- Measures a press screw's thrust: 2,000 N pressing, 1,200 N pulling, within 36 N. A jam of 5,280 N either way must not ruin it.
- Positions run rearward from the bearing housing's rear face.
- Housing: 49 mm, spigot 36.98 x 2.5 mm, six M3 threads on a 43 mm circle from 30°.
- Thrust block: face at 26, thread M18 x 1 for 9 mm, an 18.4 mm relief to 37, then a 13.98 mm bore, free to 41.
- Within: a 10 mm shaft throughout; a 22 mm lock nut to 9.
- Pull stop: hollow M14 x 1 screw with an 18 mm boss and a 36.5 mm flange from 10. The rear faces of flange and boss lie 2.52 mm apart.
- Strain gauge: ring-shaped full bridge, 24 to 32 mm, facing rearward; leads 2.5 mm thick leave to the right at 22. Soft polyurethane potting covers the gauge to 24.5.
- The surrounding 50 mm bore must not be touched.
- Oil and dust; 300 a year.

A cup on a threaded hub, with a thin floor as the spring, makes the thrust pass the gauge. It is turned and milled from 17-4PH, then age hardened: strong, and rustproof under the bonded foil.

- **Diaphragm:** 1.1 mm thick between 22 and 34 mm, with R1 roots. It gives an estimated 0.01 mm per kN, still to be tested.
- **Pressing stop:** a collar, 34 to 37 mm, stands 0.03 mm short of the hub's face and lands on the block at about 3 kN.
- **Pull stop:** the cup's ledge lies 2.5 mm ahead of the hub's seat. Against 2.52 mm on the screw this leaves 0.02 mm, closed at about 2 kN. The faces of each stop are ground together.
- **Hub:** its neck, 16.4 mm outside and 14 inside, sees 5,280 / 57.3 mm² = 92 MPa.
- **Outside, 49 mm:** 0.5 mm clear of the bore, so no friction bypasses the gauge.
- **Details:** a 3.5 mm hole lets the leads out, and wherever the thread stops, they are led round the collar to the right; two flats at 46 mm take a spanner.

The model, in CadQuery:

```python
"""Load cell. A cup whose floor is the measuring diaphragm, on a threaded and piloted hub. The collar round the gauge is the stop in pressing."""

import cadquery as cq

STROKE = 150
REAR_OVERTRAVEL = 2
FRONT_OVERTRAVEL = 4
SLIP = 0.02
LIGHT_PRESS = 0.02
CLEAR = {2.5: 2.9, 3: 3.4, 4: 4.5, 5: 5.5, 8: 9}
FLANGE_T = 10
BODY_L = 380
BORE = 50
BODY_Y = FLANGE_T
CASE_Y = BODY_Y + BODY_L
PILOT_L = 12
SLEEVE_L = 85
SLEEVE_Y = -PILOT_L
FRONT_STOP_Y = SLEEVE_Y + SLEEVE_L
FRONT_STOP_T = 5
HOLDER_L = 59
HOLDER_Y = FRONT_STOP_Y + FRONT_STOP_T + STROKE + FRONT_OVERTRAVEL
NUT_FLANGE_T = 10
NUT_FLANGE_Y = HOLDER_Y + HOLDER_L
REAR_STOP_Y, REAR_STOP_T = NUT_FLANGE_Y + NUT_FLANGE_T, 8
HOUSING_Y = REAR_STOP_Y + REAR_STOP_T + REAR_OVERTRAVEL
HOUSING_L = 33
HOUSING_D = BORE - 1
CELL_Y = HOUSING_Y + HOUSING_L
CELL_D, CELL_RIM_BORE, CELL_RIM_L, CELL_PCD = HOUSING_D, 34, 19, 43
CELL_WEB, CELL_ROOT_R, CELL_HUB_D, CELL_L, CELL_BORE, CELL_THREAD, CELL_THREAD_L = 1.1, 1, 22, 26, 11, 18, 10
CELL_STOP_D, CELL_STOP_GAP = 37, 0.03  # the diaphragm gives 0.01 a kN, so the stop lands on the block at 3 kN
CELL_RELIEF_D, CELL_RELIEF_L, CELL_CHAMFER = CELL_THREAD - 1.6, 2, 0.7  # DIN 76
CELL_AF, CELL_FLAT_L = 46, 12
CELL_MOUTH, CELL_FLOOR = 37, CELL_RIM_L - CELL_WEB
CELL_LEDGE, CELL_SEAT = CELL_FLOOR - 2, CELL_FLOOR + 0.5
PULL_PLAY = 0.5
PULL_BOSS_D = 18
PULL_THREAD = 14
PULL_TAP = 8.5
PULL_CORE_L = 11
GAUGE_LEADS_RISE = 3
GAUGE_WAY = 3.5
BLOCK_SPIGOT_L = 8
NEEDLE_D, NEEDLE_L, SEAL_L = 14, 10, 3  # needle bearing HK1010 in the thrust block, and its sealing ring
SEAL_Y = CASE_Y + BLOCK_SPIGOT_L - SEAL_L
NEEDLE_Y = SEAL_Y - NEEDLE_L
NEEDLE_SEAT, CELL_END = NEEDLE_D - LIGHT_PRESS, NEEDLE_Y - CELL_Y - 0.5  # 14 N6; the cell's pilot stops 0.5 short of the needle bearing


def across(y=0):
    """The plane across the axis at y, with x to the right and its own y upward."""
    return cq.Workplane("XZ", origin=(0, y, 0))


def section(outside, inside, edge=0.4):
    """Half section of a turned piece. Steps are (diameter, where it ends[, chamfer]); every outer corner is chamfered."""

    def run(steps):
        points, at = [], 0
        for d, to, *chamfered in steps:
            points += [(d / 2, along, chamfered[0] if chamfered else edge) for along in (at, to)]
            at = to
        return points

    outline = run(outside) + run(inside)[::-1]
    points = []
    for k, (r, along, size) in enumerate(outline):
        here = cq.Vector(r, along)
        come = here - cq.Vector(*outline[k - 1][:2])
        go = cq.Vector(*outline[(k + 1) % len(outline)][:2]) - here
        size = min(size, round(0.4 * min(come.Length, go.Length), 1))
        if size and come.cross(go).z > 0:
            points += [here - come.normalized() * size, here + go.normalized() * size]
        else:
            points.append(here)
    return cq.Workplane("XY").polyline(points).close()


def cell_blank():
    """The load cell as turned."""
    outside = [(CELL_D, CELL_RIM_L), (CELL_STOP_D, CELL_L, 0), (CELL_RELIEF_D, CELL_L + CELL_RELIEF_L),
               (CELL_THREAD, CELL_L + CELL_THREAD_L, CELL_CHAMFER), (NEEDLE_SEAT - SLIP, CELL_END)]
    inside = [(CELL_MOUTH, CELL_LEDGE, 0.5), (CELL_RIM_BORE, CELL_FLOOR, 0.2), (PULL_BOSS_D + PULL_PLAY, CELL_SEAT, 0),
              (PULL_THREAD, CELL_SEAT + PULL_TAP), (PULL_THREAD - 1, CELL_SEAT + PULL_CORE_L, 0), (CELL_BORE, CELL_END)]
    return (
        section(outside, inside, edge=0.3)
        .revolve(360, (0, 0, 0), (0, 1, 0))
        .edges("%CIRCLE")
        .filter(lambda e: abs(e.Center().y - CELL_FLOOR) < 0.1 and abs(e.radius() - CELL_RIM_BORE / 2) < 0.1)
        .fillet(CELL_ROOT_R)
    )


def gauge_well(depth):
    """The ring between the load cell's hub and its stop, from the diaphragm up."""
    return (
        across(CELL_RIM_L)
        .circle(CELL_RIM_BORE / 2)
        .circle(CELL_HUB_D / 2)
        .extrude(-depth)
        .faces("<Y")
        .edges()
        .fillet(CELL_ROOT_R)
    )


def gauge_way(d):
    """Outward through the stop."""
    return (
        cq.Workplane("YZ", origin=(CELL_RIM_BORE / 2 - CELL_ROOT_R, CELL_RIM_L + GAUGE_LEADS_RISE, 0))
        .circle(d / 2)
        .extrude((CELL_STOP_D - CELL_RIM_BORE) / 2 + 1.5 * CELL_ROOT_R)
    )


stop_gap = across(CELL_L).circle(CELL_D / 2).circle((CELL_RIM_BORE + CELL_HUB_D) / 4).extrude(CELL_STOP_GAP)

# flats for a spanner
flats = (
    across(CELL_RIM_L)
    .pushPoints([((CELL_AF + CELL_D) / 2, 0), (-(CELL_AF + CELL_D) / 2, 0)])
    .rect(CELL_D, CELL_D)
    .extrude(CELL_FLAT_L)
)

screw_holes = across().polarArray(CELL_PCD / 2, 30, 360, 6).circle(CLEAR[3] / 2).extrude(-CELL_RIM_L)

result = (
    cell_blank()
    .cut(gauge_well(CELL_L))
    .cut(stop_gap)
    .cut(gauge_way(GAUGE_WAY))
    .cut(flats)
    .cut(screw_holes)
)
```
